Payload tubes under a drone have to hang from flat plates above them. This piece makes the joint, once at each of four plates.

- Datum: the tube's axis. The tube is 12 mm outside, with a 1 mm wall and no holes.
- The plate's underside is 24 mm above the axis. Two M3 screws come down through it, 10 mm apart across the tube, in line with its middle.
- The position along the tube is set at assembly, then fixed.
- Room: a flat deck lies 16 mm below the tube's axis. Another clamp, 9 mm wide, sits on the tube as near as 10 mm from this one, middle to middle.
- Load: in a hard landing the tube pulls down with 105 N on each piece if they share evenly; allow 200 N.
- Dry outdoor use, with vibration from eight rotors.
- Yearly need: 8,000.

The position is set at assembly, so I clamp the tube and leave it whole. The ring is 18 mm outside with a 12.15 mm bore, and its slit faces away from the plate. One M3 screw across the slit, in a brass insert, closes it. The screw's lugs end 15.1 mm below the axis, 0.9 mm clear of the deck.

A straight block 18 mm wide and 9 mm thick joins the ring to a flat foot 24 mm from the tube's axis. That thickness leaves 1 mm to the next clamp. Two brass inserts, 6 mm long, take the plate's screws. Metal threads hold their preload under vibration better than threads cut in nylon.

Glass-filled nylon is moulded with the parting plane across the tube, so both halves of the die form the bore, with a slight draft from each end. A slide forms the foot's insert holes; the clamp screw's two holes are drilled afterwards. Recesses from both sides thin the block to a 2.4 mm web, which avoids sink marks and saves material.

The part in CadQuery (millimetres):

```python
"""Rail clamp. The tube's axis is x. The part is drawn upside down: its foot, which meets the plate, lies at z = -24."""

import cadquery as cq

DRAFT, LEAD_IN = 1, 0.5
M3_CLEAR = 3.4
PLATE = 2
LEG_Z = 336
RAIL_AT = (-13, 40)
RAIL_D = 12
SLIT = 1.2
RAIL_Z = LEG_Z + RAIL_AT[1]
CLAMP_R, CLAMP_W, CLAMP_LUG, CLAMP_SCREW_Z = 9, 9, 4.8, 11.5
CLAMP_FOOT, CLAMP_FOOT_HALF, FOOT_INSERT = 5, 9, 6  # two screws in brass inserts
HANGER_FOOT = (19, -66)
HANGER_WEB = 1.2
HANGER_PLATE_Z = RAIL_Z + HANGER_FOOT[1] - PLATE
LOAD_Z = 284


def oblong(x0, x1, y0, y1, radius=0):
    face = cq.Sketch().push([((x0 + x1) / 2, (y0 + y1) / 2)]).rect(x1 - x0, y1 - y0).reset()
    return face.vertices().fillet(radius).reset() if radius else face


def prism(sketch, start, length):
    """Extrudes a sketch along x from start; it narrows by the draft."""
    return cq.Workplane("YZ", origin=(start, 0, 0)).placeSketch(sketch).extrude(length, taper=DRAFT)


def make_rail_clamp():
    """A slit ring about x on a body that ends in a foot, which two screws fix to a plate."""
    foot = LOAD_Z - HANGER_PLATE_Z
    half = CLAMP_W / 2

    clamp = (
        cq.Workplane("YZ")
        .circle(CLAMP_R)
        .extrude(half, taper=DRAFT)
        .union(prism(oblong(-CLAMP_LUG, CLAMP_LUG, 0, CLAMP_SCREW_Z + 3.6, 1.5), 0, half))
        .union(prism(oblong(-CLAMP_FOOT_HALF, CLAMP_FOOT_HALF, foot - 1, -3), 0, half))
        .mirror("YZ", union=True)
        .cut(cq.Workplane("XY", origin=(0, 0, foot - 5)).box(40, 40, 10))
    )

    # The bore with its lead-in, the slit and the recesses, from one side
    bore_r = (RAIL_D + 0.15) / 2
    lead_in = cq.Solid.makeCone(
        bore_r + LEAD_IN, bore_r - 0.2, LEAD_IN + 0.2, cq.Vector(-half, 0, 0), cq.Vector(1, 0, 0)
    )
    openings = (
        cq.Workplane("YZ", origin=(-half, 0, 0))
        .circle(bore_r)
        .extrude(half, taper=0.6)
        .union(cq.Workplane(obj=lead_in))
        .union(prism(oblong(-SLIT / 2 - 0.1, SLIT / 2 + 0.1, 0, 20), -half, half))
        .union(prism(oblong(-1.4, 1.4, foot + 1.8, foot + FOOT_INSERT + 1, 0.6), -half, half - HANGER_WEB))
        .union(prism(oblong(-6, 6, foot + 9.5, -9, 1), -half, half - HANGER_WEB))
    )
    clamp = clamp.cut(openings).cut(openings.mirror("YZ"))

    # Holes for the brass inserts in the foot
    foot_holes = (
        cq.Workplane("XY", origin=(0, 0, foot))
        .pushPoints([(0, CLAMP_FOOT), (0, -CLAMP_FOOT)])
        .circle(2)
        .extrude(FOOT_INSERT + 1)
    )

    # The clamp screw's holes, one in each lug
    reach = CLAMP_LUG + 0.5
    clearance_hole = cq.Workplane("XZ", origin=(0, reach, CLAMP_SCREW_Z)).circle(M3_CLEAR / 2).extrude(reach)
    wide_hole = cq.Workplane("XZ", origin=(0, 0, CLAMP_SCREW_Z)).circle(2).extrude(reach)
    return clamp.cut(foot_holes).cut(clearance_hole).cut(wide_hole)


result = make_rail_clamp()
```
